The control units of a transport vehicle are to be wired on the bench and fitted as one group through the vehicle's open front.

- Support: the top of a 60 mm wide cross tube, with M5 threads at ±300 mm from the middle, in two rows 24 mm apart. The welded tube's threads scatter by about 0.5 mm.
- Room: 640 mm between two beams. Inward of the tube the wheel suspension moves up and down: the group may reach 59 mm past the tube up to 18 mm above its top, and less than 48 mm higher up. It may not reach out in front of the tube.
- To carry: a fanless 25 W computer (four M4 on 194 x 80 mm, 1.4 kg), a safety controller (four M4 on 144 x 76 mm, 0.5 kg), and between them a circuit board on six M3 spacers (four on 130 x 80 mm, two between its plugs).
- Units are changed from above only.
- 60 a year.

Units that are changed from above want threads in the plate, not nuts beneath it. In 6 mm aluminium an M4 has one and a half diameters of thread, and that sets the thickness. Aluminium also spreads the computer's 25 W, and the plate weighs 1.1 kg where steel would weigh 3.2.

The plate is 624 x 110 mm, which leaves 8 mm to the beam on each side. It lies flush with the tube's front edge and overhangs it by 50 mm inward, since the computer alone is 100 mm deep. The computer ends 45 mm past the tube, which leaves 3 mm to the suspension. The computer sits at one end, the controller at the other and the board between them, so every unit keeps its plugs free.

The four fixing holes are 6.6 mm for M5 screws and so take up the scatter of the welded tube. An M5 head is only 8.5 mm wide, so each screw needs a 10 mm washer under it. The outline and larger holes are laser-cut; the M3 and M4 holes are drilled and tapped in a jig. The metal stays bare.

The model, in FreeCAD:

```python
"""Control plate. The origin is the middle of its underside, 25 inward of the tube's middle; the front is at -y."""

import FreeCAD as App
import Part
from FreeCAD import Vector

OUTER_Y = 845
PLATE_T = 6
CONTROL_PLATE = (624, 110)
CONTROL_Y = -820
CONTROL_HOLE_X = 300
IO_PITCH = (130, 80)
IO_POSTS = [(11, 40), (-6, -40)]  # between the plugs
UNIT_EAR = 14
UNITS = {
    "Navigation computer": (180, 100),
    "Safety controller": (130, 96),
}
ON_CONTROL_PLATE = {"Navigation computer": [(-180, 0)], "Safety controller": [(200, 0)]}
CONTROL_IO_AT = (20, 0)
CLEAR = {6: 6.6}  # ISO 273 clearance holes


def grid(dx, dy, at=(0, 0)):
    """The corners of a rectangle."""
    return [(at[0] + i * dx / 2, at[1] + j * dy / 2) for j in (-1, 1) for i in (-1, 1)]


def moved(at, points):
    return [(at[0] + x, at[1] + y) for x, y in points]


def unit_holes(name):
    length, width = UNITS[name]
    return grid(length + UNIT_EAR, width - 20)


def mounting_holes(units):
    return [p for name, spots in units.items() for at in spots for p in moved(at, unit_holes(name))]


def holes(d, z0, z1, at):
    return [Part.makeCylinder(d / 2, z1 - z0 + 2, Vector(x, y, z0 - 1)) for x, y in at]


IO_HOLES = grid(*IO_PITCH) + IO_POSTS
CONTROL_HOLES = [(x, -OUTER_Y - CONTROL_Y + y) for x in (-CONTROL_HOLE_X, CONTROL_HOLE_X) for y in (-12, 12)]

length, width = CONTROL_PLATE
plate = Part.makeBox(length, width, PLATE_T, Vector(-length / 2, -width / 2, 0))
plate = plate.makeFillet(6, [e for e in plate.Edges if abs(e.Length - PLATE_T) < 1e-6])

cutters = holes(CLEAR[6], 0, PLATE_T, CONTROL_HOLES)  # wide for M5, to take up the frame's scatter
cutters += holes(4, 0, PLATE_T, mounting_holes(ON_CONTROL_PLATE))
cutters += holes(3, 0, PLATE_T, moved(CONTROL_IO_AT, IO_HOLES))

result = plate.cut(cutters)
Part.show(result)
```
